Inside the swivel of a tap spout, a sliding 11 mm hose and a flat 1 x 4 mm sensor lead have to be kept apart. The liner goes up from below into a brass spigot bored 17 mm from z = -37.5 to z = 6, with a wider funnel above. The spigot's lowest 6.5 mm is only a half ring, at the front; at the back a 4 mm high slot, cut straight across to 3.2 mm from the axis so that the spout can swivel 55° either way, opens into the bore at z = -16.5, where a fixed screw tip stands 9.5 mm from the axis, and a fixed lug at z = -31.5 to -37.5 reaches in to a radius of 8.8 mm. The lead arrives at the front, from a conduit ending at z = 15. The hose's 12.5 mm plug must pass too. The liner has to be removable. It is a dry place, warmed by the hose; 20,000 a year.

The back is taken by slot, screw and lug, so the lead goes down the front, in a groove 5 mm wide and 1.4 mm deep on the liner's outside. The hose slides in the 13 mm bore. That bore is set 0.6 mm towards the back, which leaves 1.1 mm of wall under the groove and 1.3 mm opposite.

Acetal suits this: it is slippery for the hose and springy enough for a snap. The moulding is 46 mm long and 16.8 mm outside. The bore widens towards both ends for the core pins, and its mouths are eased.

A half flange at the bottom stops against the spigot's half ring. At the back a tongue, 5 mm wide and 14 mm long, carries a barb that springs 0.5 mm into the spigot's slot and rests on its lower edge. The tongue is curved across its width, 1.7 mm deep in all, so bending it that far strains the acetal by about 0.8%, which it stands easily. The barb ends 0.5 mm short of the screw tip.

The barb can't keep the liner from turning: the slot is open across the whole back, so the barb alone could wander about 60° either way, and the groove would drag the lead out of line with its conduit. The flange therefore has a key 2.8 mm wide and 1.8 mm high on its upper face, 45° from the front, which stands in a notch in the lower edge of the spigot's half ring and holds the liner to within 2°. The notch is asked of the spigot's designer: 3 mm wide, 2 mm deep and cut right through the ring, its middle 6.6 mm to the right of the axis as seen from the front. Without it the key stops the liner 1.7 mm too low for the barb to catch. The sides of both run straight from front to back, like the groove's: set radially, the key would lock in the mould.

CAD program (FreeCAD, mm):

```python
"""Spigot liner. The hose slides in its bore; the flat lead lies in the groove outside, away from the keeper's slot and the stop."""

import FreeCAD as App
import Part
from FreeCAD import Vector

NECK_Z = 176
TUBE_D = 30
RIM_T = 1.5
SPOUT_Z = NECK_Z + RIM_T
SPIGOT_BORE = 17
BORE_DEPTH = 30
LAP = 12
STOP_H = 6
STOP_Z = NECK_Z - BORE_DEPTH
KEEPER_Z = NECK_Z - BORE_DEPTH / 2
SLOT_W = 4
LINER_BORE, LINER_Y, LINER_ENDS, GROOVE_W, GROOVE_Y = 13, 0.6, (STOP_Z - STOP_H - SPOUT_Z - 1.5, LAP - 5), 5, -7  # the spigot's liner, grooved for the lead
LINER_KEY_W, LINER_KEY_H, LINER_KEY_X = 2.8, 1.8, 6.6  # for a notch 3 mm wide and 2 mm deep in the spigot's foot


def turned(profile, origin=(0, 0, 0)):
    """Revolves (radius, z) points about z."""
    points = [Vector(x, 0, z) for x, z in profile]
    face = Part.Face(Part.makePolygon(points + points[:1]))
    return face.revolve(Vector(0, 0, 0), Vector(0, 0, 1), 360).translated(Vector(*origin))


def cylinder(radius, height, z):
    """Makes a cylinder about z, with its seam on the groove's side."""
    return Part.makeCylinder(radius, height, Vector(0, 0, z)).rotated(Vector(0, 0, 0), Vector(0, 0, 1), -90)


def liner_bore():
    low, high = LINER_ENDS
    r = LINER_BORE / 2
    return turned(
        [(0, low), (r + 0.6, low), (r + 0.2, low + 1.2), (r, (low + high) / 2), (r + 0.2, high - 1.2), (r + 0.6, high), (0, high)],
        (0, LINER_Y, 0),
    )


(low, high), r, barb = LINER_ENDS, SPIGOT_BORE / 2 - 0.1, KEEPER_Z - SPOUT_Z - SLOT_W / 2 + 0.1

# a half flange under the spigot's foot
flange = cylinder(r + 2, 1.4, low).cut(Part.makeBox(TUBE_D, TUBE_D, 3.4, Vector(-TUBE_D / 2, 0, low - 1)))
# a key on the flange keeps the liner from turning; its sides run from front to back, as the mould opens
key = cylinder(r + 2, LINER_KEY_H, low + 1.4).common(
    Part.makeBox(LINER_KEY_W, TUBE_D, LINER_KEY_H, Vector(LINER_KEY_X - LINER_KEY_W / 2, -TUBE_D, low + 1.4))
)
body = cylinder(r, high - low, low)
groove = Part.makeBox(GROOVE_W, 6, high - low + 2, Vector(-GROOVE_W / 2, GROOVE_Y - 6, low - 1))

# a tongue whose barb snaps into the keeper's slot
tongue_gap = Part.makeBox(7, r + 1, 15, Vector(-3.5, 0, barb - 1)).cut(
    Part.makeBox(5, r + 1, 15, Vector(-2.5, 0, barb))
)
barb_profile = [(r - 0.5, barb), (r + 0.6, barb), (r + 0.6, barb + 0.8), (r - 0.5, barb + 4.5), (r - 0.5, barb)]
tongue_barb = Part.Face(Part.makePolygon([Vector(-1.5, y, z) for y, z in barb_profile])).extrude(Vector(3, 0, 0))

liner = body.cut(groove).cut(tongue_gap).fuse(flange.cut(groove)).fuse(key).fuse(tongue_barb)
result = liner.cut(liner_bore()).removeSplitter()
Part.show(result)
```
